- Job: the handle by which an overhead hoist lifts a full wafer box.
- Load: 77 N, to be carried with a factor of two, so 154 N upward, taken under two opposite edges.
- Hoist side: 142 mm square, centred on the box, its corners cut back by 10. In its middle a bore, countersunk at 90° from 35 at the top to 29; in the middle of each side a V notch, 10 wide and 5 deep.
- Box side, measured down from the flange's top: two L rails, 100 long and centred fore and aft, their tops at 16.2 and the undersides of their lips at 20. Stems stand 37.5 to 41.3 either side of the middle; lips reach out to 46. The rails narrow slightly toward the rear. The box's top wall lies 27 or more down.
- A wall on the box, 24 wide and 3 thick, stands across the middle, 26 ahead of centre, as high as the rails.
- It must go on without tools and not slide off in use.
- No metal; -20 to 60 °C, washing at 70 °C.
- 100,000 a year.

The rails call for a part that slides on from the rear, where they are narrowest. A neck under the plate carries four lugs, each 22 mm long, that hook under the lips. Its rear wall stops on the rails' ends.

A tongue in the plate, 14 x 37 mm, carries a hook that drops 1.6 mm below the top of the box's cross wall, on its front side. A pull on the flange presses the hook deeper.

It is moulded in polycarbonate. The plate is 3 mm thick with a rim 8 mm deep. Its weakest line runs beside the tongue's slit and through the central bore, where 72 mm of sheet remain. With 77 N at each edge, 27 mm outside the lugs, that line sees 77 x 27 / 108 = 19 MPa without counting the rim, against a yield near 60.

The lugs are undercuts, so a window through the plate above each one lets the upper mould half reach down and form it without slides.

CAD program (CadQuery, mm):

```python
"""Robot flange. The fab's overhead hoist lifts the box by it. z = 0 on its top, y toward the box's front, where its door is."""

import math

import cadquery as cq

DOOR_HEIGHT = 166.5
DRAFT, RIB_DRAFT = 1, 0.55
WIDE_PLAY = 0.4
SHEET = 3  # thickness of plate, neck and hook, and of the box's cross wall
MOUTH_Y = 145
FLANGE, FLANGE_TOP, FLANGE_T, FLANGE_BORE = 142, 337.7 - DOOR_HEIGHT, 8, 35
TRACK_X, TRACK_Y, TRACK_L, TRACK_T, TRACK_LIP = 37.5, 155, 100, 3.8, 46
NECK_X, NECK_LOW, LUG_L, LUG_T = 48, 148, 22, 4.4
LUGS = [(x * 43.7, y * 22) for x in (-1, 1) for y in (-1, 1)]
TONGUE_Y = 24
TONGUE_L = 37
TONGUE_W = 14
CLICK = 1.6
CATCH_Z = 26


def outline(inset=0):
    """Corners of the notched octagon, with every side moved inward by the inset."""
    side, shift = FLANGE / 2 - inset, inset * (math.sqrt(2) - 1)
    notch, corner = 5 + shift, FLANGE / 2 - 10 - shift
    quarter = [(side, notch), (side, corner), (corner, side), (notch, side), (0, FLANGE / 2 - 5 - inset * math.sqrt(2))]
    points = []
    for _ in range(4):
        points += quarter
        quarter = [(-y, x) for x, y in quarter]
    return points


def tracks(play=0):
    """The two tapered L rails of the top wall, which carry the robot flange."""
    left, thick = TRACK_X - play, TRACK_T + 2 * play
    root, top = MOUTH_Y - 6 - FLANGE_TOP, TRACK_Y + play - FLANGE_TOP
    end = cq.Workplane("XZ", origin=(0, TRACK_L / 2, 0))
    stem = end.moveTo(left, root).rect(thick, top - root, centered=False).extrude(TRACK_L, taper=RIB_DRAFT)
    lip = (
        end.moveTo(left, top - thick)
        .rect(TRACK_LIP - TRACK_X + 2 * play, thick, centered=False)
        .extrude(TRACK_L, taper=RIB_DRAFT)
    )
    return stem.union(lip).mirror("YZ", union=True)


def lug_windows():
    return (
        cq.Workplane("XY")
        .pushPoints(LUGS)
        .rect(7, LUG_L + 0.6)
        .extrude(NECK_LOW + LUG_T - FLANGE_TOP, taper=RIB_DRAFT)
    )


under = cq.Workplane("XY", origin=(0, 0, -SHEET))
low, catch = NECK_LOW - FLANGE_TOP, CATCH_Z + SHEET / 2 + WIDE_PLAY
slope = math.tan(math.radians(DRAFT))

# plate and rim, widest at the underside of the plate
flange = (
    cq.Workplane("XY", origin=(0, 0, -FLANGE_T))
    .polyline(outline((FLANGE_T - SHEET) * slope))
    .close()
    .workplane(offset=FLANGE_T - SHEET)
    .polyline(outline())
    .close()
    .workplane(offset=SHEET)
    .polyline(outline(SHEET * slope))
    .close()
    .loft(ruled=True)
)
pocket = (
    cq.Workplane("XY", origin=(0, 0, -FLANGE_T))
    .polyline(outline(2.2))
    .close()
    .extrude(FLANGE_T - SHEET, taper=DRAFT)
)
flange = flange.cut(pocket)

# neck, open toward the door; its rear wall stops on the rails
sides = (
    under.pushPoints([(-NECK_X, 0), (NECK_X, 0)])
    .rect(SHEET, TRACK_L + 2 * SHEET)
    .extrude(low + SHEET, taper=RIB_DRAFT)
)
rear = (
    under.center(0, -(TRACK_L + SHEET) / 2)
    .rect(2 * NECK_X + SHEET, SHEET)
    .extrude(low + SHEET, taper=RIB_DRAFT)
)
flange = flange.union(sides.union(rear))

# ribs that ride on the rails
ribs = (
    under.rarray(2 * TRACK_X + 9, TRACK_L - 16, 2, 2)
    .rect(2.4, 12)
    .extrude(TRACK_Y - 1.2 - FLANGE_TOP + SHEET, taper=RIB_DRAFT)
)
flange = flange.union(ribs)

# lugs that hook under them, each below a window
grow = 2 * LUG_T * math.tan(math.radians(RIB_DRAFT))
lugs = (
    cq.Workplane("XY", origin=(0, 0, low + LUG_T))
    .pushPoints(LUGS)
    .rect(6.4 + grow, LUG_L + grow)
    .extrude(-LUG_T, taper=RIB_DRAFT)
)
flange = flange.union(lugs).cut(tracks(0.15)).cut(lug_windows())

# the slit round the click's tongue
inner, outer, tongue_end = TONGUE_W / 2, TONGUE_W / 2 + 2, TONGUE_Y + TONGUE_L
slit = (
    cq.Workplane("XY")
    .polyline([
        (-outer, tongue_end), (-outer, TONGUE_Y - 2), (outer, TONGUE_Y - 2), (outer, tongue_end),
        (inner, tongue_end), (inner, TONGUE_Y), (-inner, TONGUE_Y), (-inner, tongue_end),
    ])
    .close()
    .extrude(-SHEET)
)
flange = flange.cut(slit)

# a pull on the flange presses this hook deeper
shoulder, hook = TRACK_Y - FLANGE_TOP, TRACK_Y - CLICK - FLANGE_TOP
click = (
    cq.Workplane("YZ")
    .polyline([
        (TONGUE_Y + 0.3, -SHEET), (TONGUE_Y + 0.5, shoulder), (catch, shoulder), (catch, hook),
        (catch + 2, hook), (catch + 8, hook + 2.5), (catch + 22, -SHEET),
    ])
    .close()
    .extrude(SHEET / 2, both=True)
)
flange = flange.union(click)

result = (
    flange.faces(">Z")
    .workplane(origin=(0, 0, 0))
    .cskHole(FLANGE_BORE - 2 * SHEET, FLANGE_BORE, 90, depth=SHEET)
)
```
